- Joins a vertical landing leg to a drone's horizontal side arm. The leg must come off for repair; the arm joint is permanent.
- Datum: hub centre on the arm's axis; x outward, z up.
- Arm: 22 mm tube along x, with a cross hole along y for an M3 x 30 bolt at x = 116.
- Leg: 20 mm tube at x = 176, top end at z = -16, cross hole along y for the same bolt at z = -34.
- Both bolts need seats about 25 mm apart.
- Room: the body ends at x = 104; a rotor sweeps beyond x = 235. A cargo box fills the space below z = -38 out to x = 150.
- Hard landing: 280 N up the leg, or 140 N up at a foot 201 mm fore or aft of it.
- Outdoors; 400 a year.

Two crossing sockets, a web between them and recessed bolt seats would need a mould with several slides. At 400 a year I sinter the piece in PA12.

The foot load is the hard case: 140 N x 201 mm = 28 N m. The leg socket is 26 mm outside and 20.2 mm inside, a modulus of about 1,100 mm3, so the nylon sees some 26 MPa where the leg ends. That is roughly half its strength and needs a load test.

The same moment twists the fitting on the arm. The sleeve there is 86 mm long and bonded all round, which keeps the glue near 0.4 MPa. The bolt sets the angle but can't stand in for the glue: 28 N m across 23.6 mm is 1,200 N at each seat, and on 3 mm x 1.4 mm of nylon that makes some 280 MPa, several times its strength. The joint rests on the glue, so the load test must include the bonded arm.

The leg sits 36 mm deep and is only bolted, so it can be exchanged. A 5 mm gusset braces the inner corner, curved to stay clear of the box. Flats 25 mm apart seat the bolts' heads and nuts.

The part in CadQuery (millimetres):

```python
"""Leg shoulder. x runs along the side arm from the hub's middle."""

import cadquery as cq

M3_CLEAR = 3.4
PRINT_GAP = 0.2
ARM_D = 22
ROOT_L = 44
ROOT_WAIST = 25
SOCKET_DEPTH = 40
TUBE_START = ROOT_L - SOCKET_DEPTH
SLEEVE_BOLT = ROOT_L / 2 - TUBE_START
LEG_X = 176
LEG_D = 20
SHOULDER_D, SHOULDER_START, SHOULDER_END, SHOULDER_DROP, SHOULDER_BOLT = 30, 105, 188, 52, 116
LEG_TOP = 16
LEG_SOCKET = 26
SHOULDER_BOLTS = [(SHOULDER_BOLT, 0), (LEG_X, -LEG_TOP - SLEEVE_BOLT)]  # x and z: through the arm, through the leg


socket, sleeve = LEG_SOCKET / 2, SHOULDER_D / 2
arm = (
    cq.Workplane("YZ", origin=(SHOULDER_START, 0, 0))
    .circle(sleeve)
    .extrude(SHOULDER_END + 3 - SHOULDER_START)
    .faces(">X")
    .edges()
    .fillet(3)
)
leg = cq.Workplane("XY", origin=(LEG_X, 0, 0)).circle(socket).extrude(-SHOULDER_DROP)
gusset = (
    cq.Workplane("XZ")
    .moveTo(LEG_X - 46, -12)
    .lineTo(LEG_X - 46, 0)
    .lineTo(LEG_X - 10, 0)
    .lineTo(LEG_X - 10, -46)
    .radiusArc((LEG_X - 46, -12), -50)
    .close()
    .extrude(2.5, both=True)
)
shoulder = arm.union(leg).union(gusset)

arm_mouth = cq.Plane(origin=(SHOULDER_START, 0, 0), xDir=(0, 1, 0), normal=(-1, 0, 0))
leg_mouth = cq.Plane(origin=(LEG_X, 0, -SHOULDER_DROP), xDir=(1, 0, 0), normal=(0, 0, -1))
shoulder = (
    shoulder.copyWorkplane(cq.Workplane(arm_mouth))
    .cskHole(ARM_D + PRINT_GAP, ARM_D + 1.4, 90)
    .copyWorkplane(cq.Workplane(leg_mouth))
    .cskHole(LEG_D + PRINT_GAP, LEG_D + 1.4, 90, depth=SHOULDER_DROP - LEG_TOP)
)

bolts = cq.Workplane("XZ").pushPoints(SHOULDER_BOLTS).circle(M3_CLEAR / 2).extrude(sleeve + 1, both=True)
shoulder = shoulder.cut(bolts)
for s in (-1, 1):
    seats = (
        cq.Workplane("XZ")
        .workplane(offset=s * ROOT_WAIST / 2)
        .pushPoints(SHOULDER_BOLTS)
        .circle(4.5)
        .extrude(s * 4)
    )
    shoulder = shoulder.cut(seats)

result = shoulder
```
